Near the middle of a robot's welded aluminium chassis, a member spans the 290 mm between two side rails, which are 20 mm high. M6 bolts pass upward through it at 52 mm to each side of its middle; they hold a tail board below and the posts of a payload shelf above, and in a shock they load it downward with 450 N in all. One M5 bolt, 105 mm to the right of the middle, carries a light cover. Two lengthwise members of 20 mm tube are welded to its front face at 20 mm to each side. It lives outdoors, under the body, and two are made each year.

Since the rails are welded aluminium, 20 mm high, the same height and a weldable alloy keep the frame flush above and below: 6063-T6 tube, 20 x 20 x 1.5. It is sawn square to 290 mm, because it butts between the rails, and drilled in a jig.

Each M6 bolt brings 225 N, 93 mm from the nearer rail: 21 N m. With its holes the tube's section modulus is about 395 mm³, so the stress is 53 MPa. Welding softens this alloy to a proof stress of roughly 65 MPa, and the bolts are only 22 mm from the lengthwise members' edges, so I would not go thinner.

At each M6 bolt the upper wall has a 7 mm hole and the lower a 10.2 mm hole. The wider one takes a sleeve that bears on the upper wall from inside, so that the bolt's clamp doesn't squeeze the tube. The M5 place has 6 and 9.2 mm holes for the same reason.

The part in FreeCAD (millimetres):

```python
"""Cross member."""

import FreeCAD as App
import Part
from FreeCAD import Vector

SIDES = (-1, 1)
LOOSE = 1  # more on a hole whose place a welded, rolled or folded piece sets
TUBE, TUBE_WALL = 20, 1.5
FRAME_HALF = 165
SLEEVE_D = {5: 9, 6: 10, 8: 12}
SLEEVE_PLAY = 0.2
COVER_SCREW_Y = 105
TAIL_BOLT_Y = 52


def down_hole(x, d):
    return Vector(x, 0, TUBE / 2), Vector(0, 0, -1), d


def up_hole(x, d):
    return Vector(x, 0, -TUBE / 2), Vector(0, 0, 1), d


def bolt_holes(xs, bolt):
    """The bolt's hole in the upper wall, and its sleeve's in the lower."""
    return [hole for x in xs for hole in (down_hole(x, bolt + LOOSE), up_hole(x, SLEEVE_D[bolt] + SLEEVE_PLAY))]


TAIL_HOLES = bolt_holes([s * TAIL_BOLT_Y for s in SIDES], 6)


def frame_tube(length, holes):
    bore = TUBE - 2 * TUBE_WALL
    outside = Part.makeBox(length, TUBE, TUBE, Vector(-length / 2, -TUBE / 2, -TUBE / 2))
    inside = Part.makeBox(length + 2, bore, bore, Vector(-length / 2 - 1, -bore / 2, -bore / 2))
    tube = outside.cut(inside)
    for at, way, d in holes:
        tube = tube.cut(Part.makeCylinder(d / 2, TUBE / 2, at, way))
    return tube


result = frame_tube(2 * (FRAME_HALF - TUBE), TAIL_HOLES + bolt_holes([COVER_SCREW_Y], 5))
Part.show(result)
```
